The tilting camera head of a small drone, 50,000 a year, is split in the plane of its tilt axis, and this is the half that looks forward. Take x along the axis and z along the view: the seam outline, shared with the rear half, is 29.2 x 21 mm with 4 mm corners, the two are joined at (-2.2, ±6.3), and the head turns in 6.5 mm bores whose cheeks begin at x ±15, inside a free radius of 14.5 mm. It holds a camera 8.5 mm square with a 6 mm barrel 3.5 mm long, a window of 21.4 x 16.2 x 0.8 mm with 3.6 mm corners, and steadies a servo that fills x -12.6 to 0, is 6.2 mm wide in y and reaches z 3.1; cables leave along the axis on the +x side, the servo's output on the other, at up to 20 mN m.

Servo and camera have to share 29 mm of width. The servo ends at x 0 and the camera is 4.25 mm to each side of its lens, so I put the lens at x 5, which leaves 0.75 mm between them.

The shell is moulded in ABS with 1 mm walls and is 9.5 mm deep; its front edge then swings at 13.5 mm radius, within the 14.5 mm allowed. The face is 2 mm thick, because the window's seat takes 1 mm of it. The window sits there 0.2 mm below the rim, which guards it from scratches.

A sleeve, 6.1 mm wide at the front, centres the barrel, and the camera's body rests on its rear end. A rib reaches back to z 3.1 and backs up the servo. Half-trunnions of 6.3 mm run in the 6.5 mm bores, with a 4.2 mm bore for cables and output shaft. Two bosses with 1.1 mm cored holes take thread-forming screws from behind, so none shows in front.

The part in CadQuery (millimetres):

```python
"""Camera front. The head's front half; the tilt axis is its x axis and the lens looks along +z."""

import math
import cadquery as cq

THIN = 1.0
DRAFT, BOSS_DRAFT = 1.0, 0.6
SEAM, RUN = 0.1, 0.2  # play at lips and notches, and of moulded running fits
SMALL = (1.4, 1.1, 1.6, 2.9, 3.2, 4.7)
LONG = 5
HEAD_FRONT = [(0, 14.6, 10.5, 4), (7, 14.3, 10.2, 4), (9.5, 12.4, 9.6, 4.6)]  # depth, half width, half height, corner radius
WINDOW, LENS_X = (21.4, 16.2, 3.6, 0.8), 5  # width, height, corner radius, thickness
TRUNNION, HEAD_SCREW = (6.3, 4.2, 16.2), (-2.2, 6.3)  # outside, bore, end
SERVO = (12.6, 6.2, 13.4)
CAMERA_MODULE = (8.5, 6)


def lean(height, draft=DRAFT):
    return abs(height) * math.tan(math.radians(draft))


def peg(x, y, z0, z1, d, draft):
    """A round boss or core pin of diameter d at z0, narrowing toward z1."""
    return cq.Workplane(
        obj=cq.Solid.makeCone(
            d / 2,
            d / 2 - lean(z1 - z0, draft),
            abs(z1 - z0),
            cq.Vector(x, y, z0),
            cq.Vector(0, 0, math.copysign(1, z1 - z0)),
        )
    )


def boss(x, y, tip, root, d):
    """A post of diameter d at its tip, thickening toward its root."""
    return peg(x, y, tip, root, d, -BOSS_DRAFT)


def rib(x0, x1, y0, y1, tip, root):
    """A rib of this outline at its tip, thickening toward its root."""
    length, width = x1 - x0, y1 - y0
    growth = 2 * lean(root - tip, BOSS_DRAFT)
    return (
        cq.Workplane("XY", origin=((x0 + x1) / 2, (y0 + y1) / 2, tip))
        .rect(length, width)
        .workplane(offset=root - tip)
        .rect(length + growth, width + growth)
        .loft(ruled=True)
    )


def pilot(x, y, mouth, depth, screw):
    """The cored hole of a thread-forming screw, with a lead-in."""
    r = screw[1] / 2
    return (
        cq.Workplane("XZ")
        .polyline([(0, -0.01), (r + 0.2, -0.01), (r, 0.25), (r, depth), (0, depth)])
        .close()
        .revolve(360, (0, 0, 0), (0, 1, 0))
        .translate((x, y, mouth))
    )


def head_form(rows, wall=0.0, face=1.0):
    """Half of the camera head, rising along z from its parting face; the end face is this many walls thick."""
    sunk = [0.5, *[0.4] * (len(rows) - 2), face]
    sections = []
    for k, (depth, x, y, r) in zip(sunk, rows):
        inset = wall * (0.6 if k == face else 1)
        section = cq.Sketch().rect(2 * (x - inset), 2 * (y - inset)).vertices().fillet(r - inset)
        sections.append(section.moved(cq.Location(cq.Vector(0, 0, depth - wall * k))))
    return cq.Workplane("XY").placeSketch(*sections).loft(ruled=True)


def trunnions():
    """Both trunnions as one half-round bar through the head."""
    outside, _, end = TRUNNION
    return (
        cq.Workplane("YZ")
        .moveTo(outside / 2, 0)
        .threePointArc((0, outside / 2), (-outside / 2, 0))
        .close()
        .extrude(end, both=True)
    )


def head_screws():
    return [(HEAD_SCREW[0], s * HEAD_SCREW[1]) for s in (1, -1)]


width, height, radius, thick = WINDOW
face, inside = HEAD_FRONT[-1][0], HEAD_FRONT[-1][0] - 2 * THIN + 0.4

shell = (
    head_form(HEAD_FRONT)
    .union(trunnions())
    .cut(head_form(HEAD_FRONT, THIN, 2))
    .cut(cq.Workplane("YZ").circle(TRUNNION[1] / 2).extrude(20, both=True))
)

# sleeve for the lens barrel, post against the servo, screw bosses
shell = shell.union(peg(LENS_X, 0, 4.8, inside, CAMERA_MODULE[1] + 2.1, -DRAFT))
shell = shell.union(rib(-10, -3, -0.5, 0.5, SERVO[1] / 2, inside))
for x, y in head_screws():
    shell = shell.union(boss(x, y, 0, inside, SMALL[4]))

shell = shell.cut(peg(LENS_X, 0, face, 4, CAMERA_MODULE[1] + SEAM, -BOSS_DRAFT))
for x, y in head_screws():
    shell = shell.cut(pilot(x, y, 0, LONG, SMALL))

window = (
    cq.Workplane("XY", origin=(0, 0, face - thick - RUN))
    .rect(width + 2 * RUN, height + 2 * RUN)
    .extrude(thick + RUN)
    .edges("|Z")
    .fillet(radius + RUN)
)

result = shell.cut(window)
```
